Two small motors in a robot's wrist each drive a shaft 1:1 through a toothed belt, HTD 5M, 6 mm wide. The driven pulley has 20 teeth and a rim on the side nearest the motor. Please design the motor's pulley, the same for both.

Measured from the motor's mounting face, the belt runs between 11.7 and 17.8 mm. Screw heads reach up to 7.5 mm, and a cover closes the space at 20.5 mm. The shaft is 8 h6, ends at 19 mm, and has a key 3 mm wide from 8 to 18 mm.

The torque peaks at 0.8 N m and reverses all the time, at up to 6,000 rpm and perhaps 80 °C. The belt must not wander off, and is slipped on last. That makes 3,000 a year.

For 1:1 it has 20 teeth, 30.7 mm over the tips. I turn it from 6061 and mill the grooves, as light pulleys cost the motor less when it reverses.

It is 9.5 mm long and sits from 10 to 19.5 mm, between screw heads and cover. It has one rim, 1.5 mm thick, on the cover's side. The other pulley's rim is on the motor's side, so together they keep the belt in. The belt goes slack over this pulley's rim first, then over the other's open side.

The bore is 7.98 mm, shrunk on over the key. A hub 60 °C warmer loses 8 × 11 × 10⁻⁶ × 60 = 0.005 mm of that 0.02, and the shaft's tolerance may take 0.009 more. I don't trust the rest with reversing torque, so an M3 set screw presses on the key. Its thread starts in a belt groove, and a 6 mm screw ends below the groove's floor.

The part in CadQuery (millimetres):

```python
"""Wrist motor pulley. Z = 0 is the rim's outer face, 19.5 mm from the motor's mounting face, and Z runs toward the motor."""

from math import cos, pi, radians, sin, sqrt

import cadquery as cq

KEY_WIDTH, KEY_DEPTH = 3, 1.4  # width, depth in the hub; DIN 6885
BELT_PITCH = 5
PITCH_LINE = 0.57
PULLEY_RIM = 1.5
GROOVE_DEPTH, GROOVE_ROOT, GROOVE_FLARE, GROOVE_TIP = 2.2, 1.6, 6, 0.5  # HTD 5M
PULLEY_SCREW = 3  # a set screw on the key holds each pulley when its hub is warm
TEETH, BORE, WIDTH = 20, 8, 9.5
LEAD = 0.3


def polar(radius, angle):
    return radius * cos(radians(angle)), radius * sin(radians(angle))


def shrunk(shaft):
    """The bore of a keyed hub that goes on warm."""
    return shaft - (0.06 if shaft > 30 else 0.02)


def groove_flank(tip):
    """One side of the belt groove on +X: its root, the ends of the straight flank, and the end of the rounded tip."""
    root = cq.Vector(tip - GROOVE_DEPTH + GROOVE_ROOT, 0)
    along, aside = cq.Vector(*polar(1, GROOVE_FLARE)), cq.Vector(*polar(1, GROOVE_FLARE + 90))
    foot, reach = root + aside * (GROOVE_ROOT + GROOVE_TIP), tip - 0.95 * GROOVE_TIP
    centre = foot + along * (sqrt(reach ** 2 - foot.dot(aside) ** 2) - foot.dot(along))
    return (
        root - cq.Vector(GROOVE_ROOT, 0),
        root + aside * GROOVE_ROOT,
        centre - aside * GROOVE_TIP,
        centre + centre.normalized() * GROOVE_TIP,
    )


pulley_radius = TEETH * BELT_PITCH / (2 * pi) - PITCH_LINE
r = round(2 * pulley_radius, 2) / 2
rim = r + 2
bore = shrunk(BORE) / 2

wheel = (
    cq.Workplane("XZ")
    .polyline([
        (rim - LEAD, 0),
        (rim, LEAD),
        (rim, PULLEY_RIM - LEAD),
        (rim - LEAD, PULLEY_RIM),
        (r, PULLEY_RIM),
        (r, WIDTH - LEAD),
        (r - LEAD, WIDTH),
        (bore + LEAD, WIDTH),
        (bore, WIDTH - LEAD),
        (bore, LEAD),
        (bore + LEAD, 0),
    ])
    .close()
    .revolve(360, (0, 0, 0), (0, 1, 0))
)

root, foot, crest, tip = groove_flank(pulley_radius)
groove = (
    cq.Workplane("XY", origin=(0, 0, PULLEY_RIM))
    .moveTo(foot.x, -foot.y)
    .threePointArc((root.x, 0), (foot.x, foot.y))
    .lineTo(crest.x, crest.y)
    .radiusArc((tip.x, tip.y), -GROOVE_TIP)
    .lineTo(tip.x + 1, tip.y)
    .lineTo(tip.x + 1, -tip.y)
    .lineTo(tip.x, -tip.y)
    .radiusArc((crest.x, -crest.y), -GROOVE_TIP)
    .close()
    .extrude(WIDTH)
)
grooves = (
    cq.Workplane("XY")
    .polarArray(0, 0, 360, TEETH)
    .eachpoint(lambda loc: groove.val().moved(loc))
)
wheel = wheel.cut(grooves)

keyway = cq.Workplane("XY").box(BORE / 2 + KEY_DEPTH, KEY_WIDTH, WIDTH, centered=(False, True, False))
wheel = wheel.cut(keyway)

# From the belt groove over the keyway into the bore.
depth = round(pulley_radius - BORE / 2 + 2)
set_screw_thread = (
    cq.Workplane("YZ", origin=(pulley_radius - depth, 0, (PULLEY_RIM + WIDTH) / 2))
    .circle(PULLEY_SCREW / 2)
    .extrude(depth + 0.3)
)

result = wheel.cut(set_screw_thread, clean=False)
```
